A child's thumb steers a toy aircraft with this cap, which sits on the lever of a bought joystick and tilts with it 25° each way about two axes. Measured from the pivot, the lever is 3 mm across and ends 14.5 mm up, with a flat 1 mm from its axis over the last 6 mm; the joystick's housing has its farthest corner 9 mm from the upright lever's axis, from 6.3 mm below the pivot to 1.8 mm above it, and the remote's shell surrounds the cap with a square opening about 22 mm wide, 7 mm up. It has to push on without tools or glue, stay on in play and touch neither housing nor shell, and 400,000 are made a year.

The tilt decides the skirt: it is part of a sphere centred on the pivot, 10.8 mm in radius outside and 9.7 mm inside. However the stick leans, the skirt needs no more room in the opening. Tilted about one axis, it keeps 0.5 mm from the housing's corner; with both axes at their stops the stick leans about 35°, and a hem 1.9 mm above the pivot would run almost 0.1 mm into it. The hem therefore stands 2.8 mm above the pivot (`SKIRT_HEM`, 15°); that leaves at least 0.2 mm there, which is to be checked on the first samples.

A neck narrows above it to a knob 11 mm across, 18 mm over the pivot. Its dished top has twelve raised dots for grip.

Inside, a socket holds 6 mm of the lever. Its bore is 2.9 mm for a 3 mm lever, and a 0.9 mm slit divides it into two jaws that can give. A small rib presses on the lever's flat, which also stops the cap from turning.

Injection-moulded ABS gives the jaws their spring. The 1.1 mm skirt is gated at its hem, where the shell hides the mark.

The model, in FreeCAD:

```python
"""Stick cap."""

import math
import FreeCAD as App
import Part
from FreeCAD import Vector

SKIRT_R, SKIRT_HEM, CAP_WALL, KNOB_R, KNOB_H, NECK_R, KNOB_DOTS = 10.8, 15, 1.1, 5.7, 18, (6.8, 5.5), 12
LEVER_D, LEVER_FLAT, LEVER_H, LEVER_HELD, JAW_GRIP, JAW_RIB = 3, 1, 14.5, 6, 0.05, 0.08


def polar(length, heading):
    a = math.radians(heading)
    return (length * math.cos(a), length * math.sin(a))


def pin(d, z0, z1, draft, x=0, y=0):
    """A round boss or hole at x, y, d across at z0 and narrowing towards z1."""
    high = abs(z1 - z0)
    return Part.makeCone(d / 2, d / 2 - high * math.tan(math.radians(draft)), high,
                         Vector(x, y, z0), Vector(0, 0, z1 - z0))


def bar(points, width):
    """A prism along y, centred on the XZ plane, from its x, z corners."""
    corners = [Vector(x, -width / 2, z) for x, z in points]
    return Part.Face(Part.makePolygon(corners + corners[:1])).extrude(Vector(0, width, 0))


def dome_arc(start, end):
    """The short arc about the stick's pivot."""
    middle = (start + end).normalize() * start.Length
    return Part.Arc(start, middle, end).toShape()


def make_stick_cap():
    """About the stick's pivot: domed skirt, tapered neck and a dished, dotted knob."""
    inner, dish = SKIRT_R - CAP_WALL, KNOB_H - 0.9
    neck_z, hollow_r = math.sqrt(SKIRT_R ** 2 - NECK_R[0] ** 2), NECK_R[0] - CAP_WALL - 0.1
    hollow = Vector(hollow_r, 0, math.sqrt(inner ** 2 - hollow_r ** 2))
    hem_r, hem_z = polar(SKIRT_R, SKIRT_HEM)
    hem = Vector(hem_r, 0, hem_z)
    inner_hem = Vector(math.sqrt(inner ** 2 - hem_z ** 2), 0, hem_z)
    neck = Vector(NECK_R[0], 0, neck_z)
    rim = Vector(NECK_R[1] - 0.9, 0, KNOB_H)
    centre = Vector(0, 0, dish)

    # the dish is level at its centre
    dish_r = (rim.x ** 2 + (KNOB_H - dish) ** 2) / (2 * (KNOB_H - dish))
    half = math.asin(rim.x / dish_r) / 2
    dish_middle = Vector(dish_r * math.sin(half), 0, dish + dish_r * (1 - math.cos(half)))

    outside = Part.makePolygon([
        neck,
        Vector(KNOB_R, 0, neck_z + 3),
        Vector(NECK_R[1], 0, KNOB_H - 0.6),
        Vector(NECK_R[1] - 0.5, 0, KNOB_H),
        rim,
    ])
    inside = Part.makePolygon([
        centre,
        Vector(0, 0, dish - 1.3),
        Vector(NECK_R[1] - CAP_WALL, 0, dish - 1.3),
        Vector(KNOB_R - CAP_WALL, 0, neck_z + 2.6),
        hollow,
    ])
    profile = Part.Wire(
        [dome_arc(hem, neck)]
        + outside.Edges
        + [Part.Arc(rim, dish_middle, centre).toShape()]
        + inside.Edges
        + [dome_arc(hollow, inner_hem), Part.LineSegment(inner_hem, hem).toShape()]
    )
    cap = Part.Face(profile).revolve(Vector(0, 0, 0), Vector(0, 0, 1), 360)

    dots = []
    for i in range(KNOB_DOTS):
        x, y = polar(3.7, i * 360 / KNOB_DOTS)
        dots.append(pin(0.9, KNOB_H - 0.6, KNOB_H, 20, x, y))

    # the socket for the lever: slit into two jaws, which a straight rib on its flat spreads
    mouth = LEVER_H - LEVER_HELD
    socket = pin(LEVER_D + 2.6, dish - 1.3, mouth, 1)
    cap = cap.multiFuse(dots + [socket]).removeSplitter()

    bore = Part.makeCylinder(LEVER_D / 2 - JAW_GRIP, LEVER_HELD, Vector(0, 0, mouth))
    bore = bore.common(Part.makeBox(LEVER_D, LEVER_D, LEVER_HELD,
                                    Vector(LEVER_FLAT - LEVER_D, -LEVER_D / 2, mouth)))
    cap = cap.cut(bore)
    cap = cap.cut(pin(LEVER_D + 0.5, mouth, mouth + 0.4, 40))

    slit = 0.9 / 2
    slit_top = slit - LEVER_HELD * math.tan(math.radians(1))
    cap = cap.cut(bar([(-slit, mouth), (slit, mouth), (slit_top, LEVER_H), (-slit_top, LEVER_H)], LEVER_D + 3))

    rib = bar([
        (LEVER_FLAT, mouth + 0.4),
        (LEVER_FLAT, LEVER_H),
        (LEVER_FLAT - JAW_RIB, LEVER_H),
        (LEVER_FLAT - JAW_RIB, mouth + 1.1),
    ], 1)
    return cap.fuse(rib).removeSplitter()


result = make_stick_cap()
Part.show(result)
```
